A motor shaft drives the cam of a gear reducer through a floating disc. This part sits on the shaft, drives the disc, and keeps disc, cam and washer together as one set.

- Shaft: 8 mm with a 3 x 3 mm key, gripped over at least 16 mm. Peak torque 1.3 N m, reversing. The shaft also holds this part in place along the axis.
- Disc: 3.5 mm thick, bore 24.4 mm. Its two driving lugs lie square to the keyway, from 12.2 to 17 mm radius, 5.985 mm wide and 2.7 mm high. Play on their width: 0.02 mm at most.
- Cam: 8 mm thick, bore 21.6 mm. It must be free to shift at least 0.25 mm sideways each way.
- Washer: 1 mm thick, bore 21.2 mm.
- The stack needs about 0.3 mm of end play in all.
- The set slides into a tube of 49.1 mm bore that flexes inwards by 0.3 mm.
- Make 5,000 a year.

C45 bar, turned, is enough here. At 1.3 N m the key presses with 325 N, about 17 MPa on 16 mm of length and 1.2 mm of height. The bore is reamed to 8 mm H7 and the keyway broached.

The nose is 21 mm, so the cam can shift 0.3 mm each way and the washer still slides on. The stack is 12.5 mm thick. A groove for a 21 mm DIN 471 circlip holds the clip 12.8 mm from the flange, which gives the 0.3 mm of end play.

The flange is 3.2 mm thick, so the 2.7 mm lugs don't come through. Its two slots are 6 mm wide, milled in from the rim and ground, with 0.015 mm of play on the lugs. They end square 11.2 mm from the axis, 1 mm short of the lugs in the middle and 0.6 mm at the corners of their hollow inner ends, which leaves room for the 0.3 mm of sideways float. The flange is 43 mm across and clears the tube, at the cost of about 0.08 kg cm² of inertia.

The part in build123d (millimetres):

```python
"""Input hub. The rear face is at z = 0, the keyway on +x and the Oldham slots along y."""

from build123d import *

HEAD_H = 3
EDGE = 0.4  # chamfer of outer edges and lead-ins
MOUTH = 0.2  # chamfer of holes and fine edges
LEAD_IN = 0.3  # chamfer of small seats and slots
LENGTH = 29
HUB_D, HUB_L, HUB_PROUD = 21, 20, 5
FLANGE_D, FLANGE_T, FLANGE_FILLET = 43, 3.2, 0.4
SHAFT_D, KEY_W, KEY_DEPTH = 8, 3, 1.4  # motor shaft 8 H7 with a 3 x 3 key to DIN 6885
SLOT_W, SLOT_FLOOR = 6, 11.2
DISC_T = 3.5
END_PLAY = 0.1  # between the faces of the stack
CAM_H = 8
WASHER_T = 1
CLIP_GROOVE_D, CLIP_GROOVE_W, CLIP_T = 20, 1.3, 1.2  # circlip DIN 471, 21 x 1.2
RIM_Z = HEAD_H
HUB_Z = RIM_Z + LENGTH + HUB_PROUD - HUB_L
DISC_Z = HUB_Z + FLANGE_T + END_PLAY
CAM_Z = DISC_Z + DISC_T + END_PLAY
WASHER_Z = CAM_Z + CAM_H
CLIP_Z = WASHER_Z + WASHER_T + END_PLAY
CLIP_GROOVE_Z = CLIP_Z + CLIP_T - CLIP_GROOVE_W - HUB_Z  # above the hub's rear face
OUTWARD = (Align.MIN, Align.CENTER, Align.MIN)


def corners(sketch, *points):
    """The vertices of a sketch that lie nearest to the points."""
    return [sketch.vertices().sort_by_distance(point)[0] for point in points]


def slot_section(plane, depth):
    """An Oldham slot with its lead-in; the mouth lies on the plane's x axis, and the slot runs in along its y."""
    half = [(SLOT_W / 2 + LEAD_IN, 0), (SLOT_W / 2, LEAD_IN), (SLOT_W / 2, depth)]
    with BuildSketch(plane) as section:
        Polygon(*half, *((-x, y) for x, y in half[::-1]), align=None)
    return section.sketch


with BuildPart() as hub:
    with BuildSketch(Plane.XZ) as section:
        Polygon((SHAFT_D / 2, 0), (FLANGE_D / 2, 0), (FLANGE_D / 2, FLANGE_T), (HUB_D / 2, FLANGE_T), (HUB_D / 2, HUB_L), (SHAFT_D / 2, HUB_L), align=None)
        fillet(corners(section, (HUB_D / 2, FLANGE_T)), FLANGE_FILLET)
        chamfer(corners(section, (HUB_D / 2, HUB_L), (SHAFT_D / 2, HUB_L), (SHAFT_D / 2, 0)), EDGE)
        chamfer(corners(section, (FLANGE_D / 2, 0), (FLANGE_D / 2, FLANGE_T)), MOUTH)
        with Locations((CLIP_GROOVE_D / 2, CLIP_GROOVE_Z)):
            Rectangle(HUB_D - CLIP_GROOVE_D, CLIP_GROOVE_W, align=Align.MIN, mode=Mode.SUBTRACT)
    revolve()
    Box(SHAFT_D / 2 + KEY_DEPTH, KEY_W, HUB_L, align=OUTWARD, mode=Mode.SUBTRACT)
    for side in (1, -1):
        extrude(slot_section(Plane((0, side * SLOT_FLOOR, FLANGE_T), (side, 0, 0), (0, side, 0)), FLANGE_T), FLANGE_D / 2, mode=Mode.SUBTRACT)

result = hub.part
```
